A hollow-shaft potentiometer reads the angle of an exoskeleton's joint and needs a shaft that turns with the joint's hub. The hub offers a 21 mm bore through a web; take the web's outer face as datum. The sensor's body starts 2 mm above it and ends at 7 mm, where a fixed holder closes the way. Its rotor has a 4 mm D-shaped bore with the flat 1.5 mm from the axis. The joint moves through up to 90.5°, and the shaft has to be set so that this falls in the middle of the sensor's track. Torque is only the rotor's friction. Twenty are needed each year, for dry indoor use.

Setting the angle decides the fixing. A round plug, 20.96 mm across and 3 mm long, is bonded into the hub's bore, and it can be turned to the middle of the track before the adhesive sets. Screws would allow only fixed positions or need slots.

A 23 mm flange rests on the web and sets the height. At 0.7 mm thick it leaves 1.3 mm under the sensor.

The shaft is 3.96 mm across, with a flat 0.5 mm deep along its whole length, so it slides into the rotor however deep that sits. It ends 6.7 mm above the web. That fills 4.7 mm of the 5 mm sensor and stays 0.3 mm clear of the holder.

With almost no torque, 6061-T6 is ample. Plug, flange and shaft are turned together, and the flat is milled afterwards.

The part in CadQuery (millimetres):

```python
"""Sensor spindle. Bonded into the outer hub, set to the middle of the track; its flat turns the rotary potentiometer."""

import cadquery as cq

LEAD_IN = 0.3
PLAY = 0.04
FLAT_DEPTH = 0.5
SHAFT_D = 4
HUB_BORE = 21
PLUG_H, PLUG_FLANGE_D, PLUG_FLANGE_T, SPINDLE_L = 3, 23, 0.7, 6.7


def flat(d, z, length):
    """A flat on the +x side of a shaft."""
    return cq.Workplane("XY", origin=(d / 2 - FLAT_DEPTH, 0, z)).box(d, 2 * d, length, centered=(False, True, True))


result = (
    cq.Workplane("XY")
    .circle((HUB_BORE - PLAY) / 2)
    .extrude(-PLUG_H)
    .faces("<Z")
    .chamfer(LEAD_IN)
    .faces(">Z")
    .workplane()
    .circle(PLUG_FLANGE_D / 2)
    .extrude(PLUG_FLANGE_T)
    .faces(">Z")
    .workplane()
    .circle((SHAFT_D - PLAY) / 2)
    .extrude(SPINDLE_L - PLUG_FLANGE_T)
    .faces(">Z")
    .chamfer(LEAD_IN)
    .cut(flat(SHAFT_D - PLAY, PLUG_FLANGE_T + SPINDLE_L / 2, SPINDLE_L))
)
```
